A car wash brush touches the paint with this part, which must wipe softly and follow the car's shape. From the brush's axis, a plastic carrier strip offers a gluing band from 64 to 94 mm, 1,999 mm long, for two parts end to end; a second row beside it may start up to 14 mm further along, to cover any gaps in the first, and another brush's tips pass 493 mm from the axis. The brush turns at 93 rpm in shampoo and bears on the car with about 90 N in all; 28,800 parts are needed a year.

Soft foam sheet, 3 mm thick, wipes without bristle tips. At 28,800 a year a steel-rule die cuts outline and slits in one stroke.

- Fingers reach from 64 to 448 mm, so they are long enough to wrap round edges, and 45 mm stay free to the neighbouring brush. At 93 rpm the tips feel 9.77² × 0.448 = 43 m/s², over four times gravity, which holds the soft fingers out.
- Each finger is 25.4 mm wide with a 3 mm slit, a pitch of 28.4 mm. Thirty-five of them make 991 mm. Two parts at that pitch take 1,985 mm, which leaves just the 14 mm for the half-pitch offset.
- The first 50 mm are not slit. The slits therefore end 20 mm beyond the glued band, and a finger's pull spreads before it reaches the glue.

The part in CadQuery (millimetres):

```python
"""Comb."""

import cadquery as cq

FOAM_T = 3
FOAM_FOOT = 64
FINGER_W, FINGER_SLIT, FINGER_ROOT = 25.4, 3, 50
FINGER_PITCH = FINGER_W + FINGER_SLIT
COMB_FINGERS = 35
COMB_R = 448

root_end = FOAM_FOOT + FINGER_ROOT
length = COMB_FINGERS * FINGER_PITCH - FINGER_SLIT

slits = (
    cq.Workplane("XY", origin=(0, 0, -FOAM_T / 2))
    .pushPoints([(root_end, k * FINGER_PITCH + FINGER_W) for k in range(COMB_FINGERS - 1)])
    .rect(COMB_R - root_end, FINGER_SLIT, centered=False)
    .extrude(FOAM_T)
)

result = (
    cq.Workplane("XY", origin=(FOAM_FOOT, 0, -FOAM_T / 2))
    .box(COMB_R - FOAM_FOOT, length, FOAM_T, centered=False)
    .cut(slits)
)
```
